- Job: carries a robot's turning reducer on top of its column. 300 a year.
- Datum: the column's top face and the turning axis.
- Column: a 285 mm square head, bearing on 54 mm corner pads; M12 threads on a 236 mm square; 8 mm dowels at (100, 130) and (-100, -130), 10 proud. The head is open from 10 behind the axis to 80 ahead, 140 wide.
- Reducer: seat 26 mm up, flange 160, pilot 135 reaching 10 below the seat, sixteen M6 on a 148 circle. Parts of 106 turn down to 16 below the seat, in grease fed from underneath.
- Stop block: 124 mm to the right, on the seat's level, its foot 60 long and 23 wide, with two M8 screws 27 apart and a 10 mm dowel. A dog 36 wide, which turns with the robot, strikes its ends. It takes 8 kN sideways, and about 30 in a crash.
- A 6 mm setting pin enters from above at (28, 112).
- Torque 1 kN m, tilt 1.5 kN m.

At 300 a year a sand casting in ductile iron, milled on both sides, gives seat, grease room and stop base in one stiff piece.

The body is 25 mm thick, and the reducer's and block's lands rise 1 mm more, so on top only they and the spots under the M12 heads are faced. The 135 bore is H7. Below it a room of 116 goes down to 17 under the seat, 1 mm clear of the turning parts. An 8 mm floor closes it, with two M10 × 1 grease plugs that are reached through the column's opening.

Sixteen M6 screws at 9 kN each hold 16 × 9 × 0.12 × 0.074 = 1.28 kN m by friction, above the 1 kN m asked.

Underneath, three pockets save iron and leave a 14 mm roof. The right side stays solid, because the stop's dowel goes 15 deep there: 8 kN on 10 × 15 mm is 53 MPa on average, and the 30 kN of a crash 200, which is to be tested. The setting pin's hole is reamed from above.

CAD program (FreeCAD, mm):

```python
"""J1 plate. x looks ahead, y to the left; z counts from the column's foot, so the column's top face, the datum, lies at 334."""

import math
import FreeCAD as App
import Part
from FreeCAD import Vector

DRAFT = 1
LEAD_IN = 0.6  # chamfer at the mouth of each seat
DRILL_POINT = 140
PITCH = {3: 0.5, 4: 0.7, 5: 0.8, 6: 1, 8: 1.25, 10: 1.5, 12: 1.75, 14: 2}
TAP_DRILL = {3: 2.5, 4: 3.3, 5: 4.2, 6: 5, 8: 6.8, 10: 8.5, 12: 10.2, 14: 12}
CLEAR = {3: 3.4, 4: 4.5, 5: 5.5, 6: 6.6, 8: 9, 10: 11, 12: 13.5, 14: 15.5}  # ISO 273, medium
PLUG_D = 10
ZERO_PIN = 6
UP = Vector(0, 0, 1)
DOWN = Vector(0, 0, -1)


class J1_GEAR:
    flange = 160
    circle = 148
    screw = 6
    pilot = 135
    back = 10
    carrier = 106
    tail = -16


RING_SCREWS = 16
HEAD_W = 285
HEAD_R = 22
COLUMN_H = 334
HEAD_PAD = 54
HEAD_SQUARE = 236
EDGE_R = 3
SPOT = 1.5
DOWEL_D = 8
DOWEL_L = 20
DOWEL_AT = (100, 130)
DOWEL_SLIP = 0.03  # in the piece that is lowered onto a pair of dowels
PLATE_Z, J1_SEAT_Z, PLATE_PARTING, PLATE_RIM, PLATE_HUB = 359, 360, 346, 14, 86
J1_STOP_Y = -124
J1_STOP_W = 23
J1_STOP_PITCH = 27
J1_FLANK = 20  # the dog lands flat on the block's flank this many degrees short of half a turn
STOP_DOWEL, STOP_DOWEL_IN = (10, 40), 15  # takes the blow on the block
DOG_W = 36
J1_ZERO_AT = (DOG_W / 2 + 10, 112)
DOWEL_PRESS = 0.02


def facing(point, out):
    """A place whose z looks along out."""
    return App.Placement(point, App.Rotation(UP, out))


def polar(r, degrees):
    return r * math.cos(math.radians(degrees)), r * math.sin(math.radians(degrees))


def ring(d, count, start=0):
    return [polar(d / 2, start + 360 * k / count) for k in range(count)]


def corners(a, b=None):
    return [(i * a / 2, j * (b or a) / 2) for i, j in ((1, 1), (-1, 1), (-1, -1), (1, -1))]


def on_level(points, z, centre=(0, 0)):
    return [Vector(centre[0] + u, centre[1] + v, z) for u, v in points]


def flank(angle, width, up):
    """How far aside the near side of a lug lies at that height, when the lug stands at that angle."""
    return (up * math.sin(math.radians(angle)) - width / 2) / math.cos(math.radians(angle))


def lying(edges, z):
    """The edges that lie wholly in the plane at that height."""
    return [e for e in edges if abs(e.BoundBox.ZMin - z) < 0.01 and abs(e.BoundBox.ZMax - z) < 0.01]


def rounded_rectangle(length, width, r, z):
    centres = on_level(corners(length - 2 * r, width - 2 * r), z)
    arcs = [Part.makeCircle(r, c, UP, 90 * k, 90 * k + 90) for k, c in enumerate(centres)]
    edges = []
    for k, arc in enumerate(arcs):
        following = arcs[(k + 1) % 4]
        edges += [arc, Part.makeLine(arc.Vertexes[-1].Point, following.Vertexes[0].Point)]
    return Part.Wire(edges)


def drafted_block(length, width, r, z, amount, taper):
    """A rounded block that narrows from z on, upwards or downwards."""
    inset = abs(amount) * math.tan(math.radians(taper))
    wide = rounded_rectangle(length, width, r, z)
    narrow = rounded_rectangle(length - 2 * inset, width - 2 * inset, r - inset, z + amount)
    return Part.makeLoft([wide, narrow], True, True)


def half_section(*points):
    """(radius, z) corners of a round piece."""
    outline = [Vector(r, 0, z) for r, z in points]
    return Part.Face(Part.makePolygon(outline + outline[:1]))


class Holes:
    def __init__(self, kind, d, depth, out, at):
        self.kind = kind
        self.d = d
        self.depth = depth
        self.out = out
        self.at = at


def drilled_depth(holes):
    return holes.depth + (3 * PITCH[holes.d] if holes.kind == "tap" else 1.5)


def cut(part, *groups):
    """Takes groups of holes out of the part."""
    for holes in groups:
        r, deep = holes.d / 2, -holes.depth
        wall = [(r, 0), (r, deep), (0, deep)]
        if holes.kind in ("tap", "ream"):
            core, floor = (TAP_DRILL[holes.d] if holes.kind == "tap" else holes.d - 0.2) / 2, -drilled_depth(holes)
            wall = [(r, 0), (r, deep), (core, deep), (core, floor), (0, floor - core / math.tan(math.radians(DRILL_POINT / 2)))]
        above = LEAD_IN * (holes.kind == "plug")  # a port's countersink runs out through the cast skin
        if holes.kind in ("seat", "ream", "plug"):
            wall = [(r + LEAD_IN + above, above), (r, -LEAD_IN), *wall[1:]]
        tool = half_section((0, above), *wall).revolve(Vector(0, 0, 0), UP, 360)
        part = part.cut([tool.transformed(facing(p, holes.out).toMatrix()) for p in holes.at])
    return part.removeSplitter()


DOWELS = [DOWEL_AT, (-DOWEL_AT[0], -DOWEL_AT[1])]
PLATE_SPOTS = Holes("sink", 20, SPOT, UP, on_level(corners(HEAD_SQUARE), PLATE_Z))
PLATE_BOLTS = Holes("drill", CLEAR[12], PLATE_Z - COLUMN_H, UP, PLATE_SPOTS.at)
PLATE_DOWELS = Holes("ream", DOWEL_D + DOWEL_SLIP, DOWEL_L / 2 + 1, DOWN, on_level(DOWELS, COLUMN_H))
J1_CASE_SEAT = Holes("seat", J1_GEAR.pilot, J1_GEAR.back + 1, UP, [Vector(0, 0, J1_SEAT_Z)])
J1_ROOM = Holes("sink", J1_GEAR.carrier + 10, 1 - J1_GEAR.tail, UP, J1_CASE_SEAT.at)
J1_RING_TAPS = Holes("tap", J1_GEAR.screw, 12, UP, on_level(ring(J1_GEAR.circle, RING_SCREWS), J1_SEAT_Z))
J1_STOP_TAPS = Holes("tap", 8, 15, UP, on_level([(s * J1_STOP_PITCH / 2, 0) for s in (-1, 1)], J1_SEAT_Z, (0, J1_STOP_Y)))
J1_STOP_DOWEL = Holes("ream", STOP_DOWEL[0] - DOWEL_PRESS, STOP_DOWEL_IN, UP, [Vector(0, J1_STOP_Y, J1_SEAT_Z)])
J1_STOP_HALF = [flank(J1_FLANK, DOG_W, s * J1_STOP_W / 2 - J1_STOP_Y) for s in (-1, 1)]  # the block's half length, inside and outside
PLATE_ZERO = Holes("seat", ZERO_PIN, PLATE_Z - PLATE_PARTING + 1, UP, on_level([J1_ZERO_AT], PLATE_Z))
J1_PLUGS = Holes("plug", PLUG_D, J1_SEAT_Z - J1_ROOM.depth - COLUMN_H - 1, DOWN, on_level([(22, -38), (22, 38)], COLUMN_H + 1))


def j1_plate_casting():
    upper = drafted_block(HEAD_W, HEAD_W, HEAD_R, PLATE_PARTING, PLATE_Z - PLATE_PARTING, DRAFT)
    lower = drafted_block(HEAD_W, HEAD_W, HEAD_R, PLATE_PARTING, COLUMN_H - PLATE_PARTING, DRAFT)
    plate = upper.fuse(lower).removeSplitter()
    plate = plate.makeFillet(EDGE_R, lying(plate.Edges, PLATE_Z))

    seat = Part.makeCylinder(J1_GEAR.flange / 2 + 1, J1_SEAT_Z - PLATE_Z, Vector(0, 0, PLATE_Z))
    half = math.ceil(J1_STOP_HALF[1])
    stop = Part.makeBox(2 * half, J1_STOP_W, J1_SEAT_Z - PLATE_Z, Vector(-half, J1_STOP_Y - J1_STOP_W / 2, PLATE_Z))
    plate = plate.fuse([seat, stop]).removeSplitter()

    # front, left and rear; the stop's side stays solid
    pocket = drafted_block(HEAD_W / 2 - PLATE_RIM - PLATE_HUB, HEAD_W - 2 * HEAD_PAD - 10, 10,
                           COLUMN_H, PLATE_PARTING - COLUMN_H - 1, 3 * DRAFT)
    pocket.translate(Vector((PLATE_HUB + HEAD_W / 2 - PLATE_RIM) / 2, 0, 0))
    plate = plate.cut([pocket.rotated(Vector(0, 0, 0), UP, a) for a in (0, 90, 180)])
    plate = plate.makeFillet(EDGE_R, lying(plate.Edges, PLATE_PARTING - 1))

    return plate.cut(Part.makeCylinder(PLATE_HUB - 16, 1, Vector(0, 0, COLUMN_H)))


def make_j1_plate():
    return cut(j1_plate_casting(), PLATE_SPOTS, PLATE_BOLTS, PLATE_DOWELS, J1_CASE_SEAT, J1_ROOM, J1_RING_TAPS,
               J1_STOP_TAPS, J1_STOP_DOWEL, PLATE_ZERO, J1_PLUGS)


result = make_j1_plate()
Part.show(result)
```
